Design the loose cover for the dirty-water tank of a cleaning robot. A fan draws up to 15 kPa of vacuum on the tank, and the cover must bear it. Staff lift the cover out by hand to rinse the tank, and want to see the water without doing so. We need 2,000 a year.

The tank's collar is an oval: arcs about two centres 116 mm apart. Its opening has a radius of 97 mm. Round its flat top, the datum, stands a lip with an inside radius of 104 and a height of 8. A foam gasket 3 mm thick, from radius 97.4 to 103.6, lies between collar and cover.

Above is the robot's lid, at 20 mm over the datum, with a small stub down to 18.5, on the cross axis 33 mm ahead of the oval's middle. Nothing else holds the cover down, and mild detergent reaches it.

The vacuum presses on about 52,000 mm² with 780 N, and the cover has to span 200 mm with only 15.5 mm of height above the gasket. A flat plate would need to be thick, so I take a 3 mm plate with ribs 12 mm high on top. That makes 18 mm over the datum, half a millimetre under the lid's stub.

Nine ribs run across the short way, 29 mm apart, with three along. Each strip carries 0.435 N/mm, so 2.2 N m bends it, which makes 17 MPa at the ribs' crests and a sag of under 3 mm. Polycarbonate stands that and is clear.

The underside is flat for the gasket. The edge, at a radius of 103.4, drops inside the lip with 0.6 mm to spare, and its weight and the vacuum seal it. The ribs also serve as the grip.

The part in FreeCAD (millimetres):

```python
"""Tank cover. Ribbed for the fan's full 15 kPa; it is lifted by its ribs.

The collar's flat top, the datum, lies at z = 689, and the oval's middle at x = 0, y = 48; ahead is -y.
"""

import math
import FreeCAD as App
import Part
from FreeCAD import Vector

LEFT = Vector(1, 0, 0)
BACK = Vector(0, 1, 0)
WALL = 3
DRAFT = 0.6
FLOOR_Z = 686
OVAL_HALF = 58
OVAL_Y = 48
MOUTH_R = 100
COVER_RIB, COVER_RIB_PITCH = (2.2, 12), (29, 50)
COVER_GASKET = (MOUTH_R + 3.6, MOUTH_R - 2.6, 3)


def drafted(length, angle=DRAFT):
    return length * math.tan(math.radians(angle))


def rib(at, along, length, thick, depth):
    """A rib with the middle of its top at a point, running along a direction and growing downwards by its draft."""
    across = along.cross(Vector(0, 0, 1))
    start = at - along * (length / 2)
    half = thick / 2
    foot = half + drafted(depth)
    down = Vector(0, 0, -depth)
    corners = [
        start - across * half,
        start + across * half,
        start + across * foot + down,
        start - across * foot + down,
    ]
    return Part.Face(Part.makePolygon(corners + corners[:1])).extrude(along * length)


def oval(r, z):
    front, back = OVAL_Y - r, OVAL_Y + r
    a, b = Vector(-OVAL_HALF, front, z), Vector(OVAL_HALF, front, z)
    c, d = Vector(OVAL_HALF, back, z), Vector(-OVAL_HALF, back, z)
    return Part.Wire([
        Part.LineSegment(a, b).toShape(),
        Part.Arc(b, Vector(OVAL_HALF + r, OVAL_Y, z), c).toShape(),
        Part.LineSegment(c, d).toShape(),
        Part.Arc(d, Vector(-OVAL_HALF - r, OVAL_Y, z), a).toShape(),
    ])


def oval_block(r0, z0, r1, z1):
    return Part.makeLoft([oval(r0, z0), oval(r1, z1)], True, True)


seat, (t, high) = FLOOR_Z + WALL + COVER_GASKET[2], COVER_RIB
top, r = seat + WALL + high, MOUTH_R + 2

ribs = [rib(Vector(k * COVER_RIB_PITCH[0], OVAL_Y, top), BACK, 2 * r, t, high + 1) for k in range(-4, 5)]
ribs += [rib(Vector(0, OVAL_Y + k * COVER_RIB_PITCH[1], top), LEFT, 2 * (OVAL_HALF + r), t, high + 1) for k in (-1, 0, 1)]

part = ribs[0].multiFuse(ribs[1:])
part = part.common(oval_block(r, seat, r - high, top + 1))
part = part.fuse(oval_block(MOUTH_R + 3.4, seat, MOUTH_R + 3.2, seat + WALL))

result = part.removeSplitter()
Part.show(result)
```
